- Turned by a finger knob, it sets a pair of rail probes sideways by ±15 mm. It also rides with the sprung carriage that holds it.
- Datum: the inner face of the carriage's thrust bush. Distances run from there toward the middle of the track, unless stated.
- Thrust bush: bore 8 mm, 23.5 mm long, on the other side of the datum. The screw must turn in it without end slack that can be felt.
- Coil spring: inside diameter 12.8 mm, from 0 to 112 mm.
- Fixed stand: bore 12.5 mm, from 112 to 132 mm with the carriage latched. The carriage then moves up to 32 mm away from the stand, or 1 mm toward it.
- Latch: a 6 mm pin enters from the side at 122 mm, to 3 mm from the axis.
- Nut: M8, brass, from 181 to 199 mm at mid-setting.
- Knob: bore 6 mm, 14 mm long, with a set screw.
- Tail: an M5 lock nut on a washer 5.3 x 15 x 2 mm, which keeps the screw in the bush.
- Shift force up to 80 N. Rain. 20 a year.

Bearing, latch bar and screw share one axis, so I turn them as one piece, 262 mm long, from cold-drawn 303 stainless bar.

The 12 mm shank runs from 0 to 166 mm. It guides the spring and still fills the stand's bore when the carriage is 32 mm out. A neck 6 mm in diameter and 7 mm wide takes the latch pin, with 1 mm for the carriage's inward play.

The M8 length is 48 mm, 18 for the nut and 30 for its travel, with a 3 mm undercut at the shank. The shank's shoulder and the knob stop the nut at the ends. At 1.25 mm a turn the screw holds its setting by friction.

The journal is 23.6 mm long, 0.1 more than the bush, and ends in an M5 stud. A nut there tightens its washer on the journal's shoulder and not on the bush. At 3 N m it pulls about 3 kN, or 110 MPa on the shoulder. The stud carries more: 3 kN on 14.2 mm² is 211 MPa, or about 280 MPa with the twist of tightening. Annealed 303 yields at about 240 MPa, so the bar must be cold-drawn, with a yield of at least 350 MPa. A milled flat gives the knob's set screw its seat.

The model, in CadQuery:

```python
"""Shift screw.

z = 0 is the inner face of the thrust bush. z runs outward, so distances toward the middle of the track are negative.
A size that ends in _V is a distance outward from the middle of the track.
"""

import cadquery as cq

LEAD_IN = 0.5
PIN_D = 6
LATCH_NECK_D = 6


def rod(d, z0, z1):
    """A plain length of rod on z."""
    return cq.Workplane("XY", origin=(0, 0, z0)).circle(d / 2).extrude(z1 - z0)


GAUGE, RAIL_HEAD = 1435, 69
RAIL_V = (GAUGE + RAIL_HEAD) / 2
SMALL_PROFILE = 20
PILOT_PLAY = 0.06
LATCHED_IN, FLOAT = 6, (-1, 32)  # how far inside the rail's middle the carriage is latched, and its travel from there, outward positive
CARRIAGE_V = RAIL_V - LATCHED_IN
SHIFT = 15
TIE_BEAM_Y = -97
SHIFT_ARM_T = 6
SHIFT_LIP_V = 444
SHIFT_NUT_L = 13
SHIFT_NUT_FLANGE = (30, 5)
NUT_FACE_V = SHIFT_LIP_V + SHIFT_ARM_T
UPRIGHT_V = (504, 524)
SHANK_D, JOURNAL_D, END_PLAY = 12, 8, 0.1  # the tail nut takes 3 N m, which is 110 MPa on the journal's shoulder
KNOB_L = 14
KNOB_BORE = 6
KNOB_FLAT = 2.5
THRUST_FLANGE, THRUST_L = (18, 3), 23.5
THRUST_V, FLOAT_LATCH_V = CARRIAGE_V + TIE_BEAM_Y - SMALL_PROFILE / 2 - THRUST_FLANGE[1], sum(UPRIGHT_V) / 2
SCREW_THREAD_Z = (NUT_FACE_V - SHIFT_NUT_L - SHIFT - THRUST_V, NUT_FACE_V + SHIFT_NUT_FLANGE[1] + SHIFT - THRUST_V)
SCREW_Z0, JOURNAL_L, SCREW_TAIL = SCREW_THREAD_Z[0] - KNOB_L, THRUST_L + END_PLAY, 10
SHIFT_SCREW_NECKS = [(6.2, SCREW_THREAD_Z[1] - 3, SCREW_THREAD_Z[1]), (LATCH_NECK_D, FLOAT_LATCH_V - THRUST_V - PIN_D / 2, FLOAT_LATCH_V - THRUST_V + PIN_D / 2 - FLOAT[0])]

knob_seat = rod(KNOB_BORE - PILOT_PLAY, SCREW_Z0, SCREW_THREAD_Z[0]).faces("<Z").edges().chamfer(LEAD_IN)
thread = rod(8, *SCREW_THREAD_Z).faces("<Z").edges().chamfer(0.6)
shank = rod(SHANK_D, SCREW_THREAD_Z[1], 0).faces("<Z").edges().chamfer(0.3).faces(">Z").edges().chamfer(0.4)
journal = rod(JOURNAL_D - PILOT_PLAY, 0, JOURNAL_L)
tail = rod(5, JOURNAL_L, JOURNAL_L + SCREW_TAIL).faces(">Z").edges().chamfer(0.6)

screw = knob_seat.union(thread).union(shank).union(journal).union(tail)

for d, z0, z1 in SHIFT_SCREW_NECKS:
    screw = screw.cut(rod(4 * d, z0, z1).cut(rod(d, z0, z1)))

screw = screw.cut(
    cq.Workplane("XY", origin=(KNOB_FLAT, 0, SCREW_Z0))
    .box(8 - KNOB_FLAT, 16, KNOB_L - 2, centered=(False, True, False))
)

result = screw
```
